This plate closes a box with a pulsed magnet coil inside. It is also the surface the operator works over.

From the coil axis, y to the rear, in mm:

- Lies on steel side walls with outer faces at x = ±170, from y = −100 to 225, each 5 thick. The front wall's outer face is at y = −95.
- M8 threads in the box at (±150, −77.5) and (±150, 198).
- An insulating tube, 70 outside, comes up on the axis and is trimmed level with the plate. The plate centres it.
- 300 N anywhere on top, from a leaning operator.
- The coil's field pulses through it every 20 s; it must carry no current around the tube.
- Hands and sleeves pass over its edges all day.
- 60 a year.

A metal plate would be a shorted turn right around the bore, so this one is phenolic laminate: insulating, stiff and hard-wearing. It is routed from 8 mm sheet and drilled.

At 340 × 325 mm it ends flush with the side walls. For strength I take the line across the bore as a plain beam over the 330 mm between the walls. The moment is 300 × 330/4 = 24.8 N m on a section (325 − 70.2) × 8 mm, which gives 9.1 MPa on average. Even three times that at the hole's edge is modest for this laminate.

The bore hole is 70.2 mm, close enough to centre the tube and still slip over it. The four screw holes are 9 mm, the normal clearance for M8. The upper outside edges have a 0.5 mm chamfer for the hands.

CAD program (FreeCAD, mm):

```python
"""Top plate."""

import FreeCAD as App
import Part
from FreeCAD import Vector

BOX_W = 340
BOX_D = 325
BOX_FRONT = -100
WALL_T = 5
BOARD_T = 8
BOX_REAR, INNER_W = BOX_FRONT + BOX_D, BOX_W - 2 * WALL_T
LUG_L = 30
SCREW_X = (INNER_W - LUG_L) / 2
TOP_SCREWS = [(x, y) for y in (BOX_FRONT + 22.5, BOX_REAR - 27) for x in (-SCREW_X, SCREW_X)]
EDGE = 0.5
CLEAR = {4: 4.5, 6: 6.6, 8: 9, 10: 11}  # ISO 273 medium
PLAY = 0.2
LINER_D = 70

plate = Part.makeBox(BOX_W, BOX_D, BOARD_T, Vector(-BOX_W / 2, BOX_FRONT, 0))
top_edges = [e for e in plate.Edges if e.CenterOfMass.z > BOARD_T - 0.01]
plate = plate.makeChamfer(EDGE, top_edges)

holes = [Part.makeCylinder((LINER_D + PLAY) / 2, BOARD_T + 2, Vector(0, 0, -1))]
for x, y in TOP_SCREWS:
    holes.append(Part.makeCylinder(CLEAR[8] / 2, BOARD_T + 2, Vector(x, y, -1)))

result = plate.cut(holes)
Part.show(result)
```
